A stereo depth camera looks out through the flat, sloping nose of an outdoor patrol robot, and this window covers it. Taking the point midway between the lenses as datum, the two 29.6 mm lens barrels lie 36 mm to either side. Four fixing points at 72 mm sideways and 12 mm up and down must be hidden too. The window is held by 0.5 mm bonding tape on a 1 mm aluminium backing plate, which is cut to the window's outline. The nose is free for 110 mm to each side, 43 mm upward and 80 mm downward. It sees sun, rain and grit from -25 to 55 °C. We build 200 robots a year.

Acrylic stands up to sunlight and stays clear, and a dark tint hides the camera. The grade must pass the camera's working light, which is to be checked with the camera itself. Sheet 2 mm thick is laser-cut to outline, so no mould is needed.

The pane is 68 mm high and widens from 192 mm at the bottom to 208 mm at the top, with 22 mm corners. That covers lenses and fixing points with a broad border for the tape. It has no holes: nothing can crack from a screw, and no water gets in through the face.

Acrylic grows more than the aluminium behind it. From the middle to the end, 104 mm × 47 × 10⁻⁶ × 45 K gives 0.22 mm, which the soft 0.5 mm tape takes in shear. A rigid glue would load the pane's edge instead.

The model, in CadQuery:

```python
"""Nose window."""

import cadquery as cq

TRIM_T = 2

result = (
    cq.Workplane("XY")
    .polyline([(96, -34), (104, 34), (-104, 34), (-96, -34)])
    .close()
    .extrude(TRIM_T)
    .edges("|Z")
    .fillet(22)
)
```
